An arm that holds a glass pane swings by hand about an upright pin. Choose and design the pin.

- Two fixed lugs, 15 mm thick, hold the pin. Their outer faces are 156.5 mm apart.
- Between them lie the arm's two ears, 12 mm thick and 112 mm apart from middle to middle. Each takes a plain bush as long as the ear is thick. Middles of lug and ear are 15 mm apart.
- Lugs and bushes are bored to suit the pin.
- The pane weighs 415 kg and hangs 404 mm out from the pin's axis. Allow a tenth more for the arm and frame.
- Swung to the side, the arm carries up to 200 kg at the same reach. A plunger 42 mm from the pin's axis then locks the upper ear to its lug, and the head can tip until the pin lies level, and beyond.
- Discs screwed to both ends with M8 screws keep the pin in place.
- Rain and grit; the bushes will be replaced, and the pin should outlast them.

The pane's weight tips the arm, and the pin resists as a couple between the ears: 4.07 kN × 404 / 112 = 14.7 kN, or 16 kN with the arm and frame.

The locked arm at the side asks more. With the pin level, only the plunger keeps the arm from dropping, and the pin takes the plunger's reaction in the upper ear. For 200 kg, and 42 kg of arm and frame, that is 2.37 kN × 404 / 42 = 22.8 kN. With the pin not quite level, part of the couple between the ears, 2.37 kN × 404 / 112 = 8.5 kN, adds to it: at most √(22.8² + 8.5²) = 24 kN.

That force sets the diameter. At 25 mm a 12 mm bush sees 24,000 / (25 × 12) = 80 MPa, and the pin bends with at most 24 kN × 15 mm = 360 N m, or about 237 MPa. At 20 mm the bending stress would nearly double.

The pin should outlast its bushes in grit, so it is hardened shaft steel, ground and chromed, and 0.08 mm under its nominal size to turn freely. It has one diameter from end to end and goes straight through all four holes.

It ends flush with the lugs' outer faces, so the end discs bear on the lugs. Each end has a 1 mm lead-in and an M8 thread 16 mm deep.

The part in build123d (millimetres):

```python
"""Swing pin."""

import math
from functools import cache
from build123d import *

HEAVY = 12
THICK = 15
PIN_FLATS = 18
PIN = (25, 28)
PIN_PLAY = 0.08
ARM = 100
THRUST_T = 1.5
PITCH = {3: 0.5, 4: 0.7, 5: 0.8, 6: 1, 8: 1.25, 10: 1.5, 12: 1.75}
UP = (Align.CENTER, Align.CENTER, Align.MIN)


def sin(angle):
    return math.sin(math.radians(angle))


def tan(angle):
    return math.tan(math.radians(angle))


FLIP = Rot(180, 0, 0)
LUGS_Z = (-ARM / 2 - HEAVY - THRUST_T - THICK, ARM / 2 + HEAVY + 1)


def closed(runs):
    """A face from (start, middle, end) arcs or (point,) corners, with lines between them."""
    edges = []
    for run, following in zip(runs, runs[1:] + runs[:1]):
        if len(run) == 3:
            edges.append(Edge.make_three_point_arc(*run))
        if (run[-1] - following[0]).length > 1e-6:
            edges.append(Edge.make_line(run[-1], following[0]))
    face = Face(Wire(edges))
    return face if face.normal_at().Z > 0 else -face


def outline(*corners):
    """A polygon of (x, y) corners; a third number rounds that corner, or chamfers it if negative."""
    points, runs = [Vector(c[:2]) for c in corners], []
    for k, (corner, here) in enumerate(zip(corners, points)):
        back, ahead = (points[k - 1] - here).normalized(), (points[(k + 1) % len(points)] - here).normalized()
        size, half = corner[2] if len(corner) > 2 else 0, back.get_angle(ahead) / 2
        if size > 0:
            middle = here + (back + ahead).normalized() * (size / sin(half) - size)
            runs.append((here + back * size / tan(half), middle, here + ahead * size / tan(half)))
        else:
            runs += [(here - back * size,), (here - ahead * size,)] if size else [(here,)]
    return closed(runs)


def profile(*corners):
    """Half the section of a round piece: (radius, z) corners as for outline."""
    return Plane.XZ * outline(*corners)


@cache
def tapped(d, depth):
    """A blind tapped hole down from z = 0, with the tap drill's run-on and point."""
    core, run = (d - PITCH[d]) / 2, depth + 3 * PITCH[d]
    return Solid.revolve(profile((0, 0), (d / 2, 0), (d / 2, -depth), (core, -depth), (core, -run), (0, -run - core / tan(59))), 360, Axis.Z)


d = PIN[0]
length = LUGS_Z[1] + THICK - LUGS_Z[0]
tang = 0

r, top = (d - PIN_PLAY) / 2, length / 2 + tang
with BuildPart() as part:
    revolve(profile((0, -length / 2), (r, -length / 2, -1), (r, top, -1), (0, top)))
    if tang:
        with Locations(*[(0, side * (PIN_FLATS + d) / 2, length / 2) for side in (-1, 1)]):
            Box(d, d, tang, align=UP, mode=Mode.SUBTRACT)
    with Locations(Pos(0, 0, top), FLIP * Pos(0, 0, length / 2)):
        add(tapped(8, 16), mode=Mode.SUBTRACT)

result = part.part
```
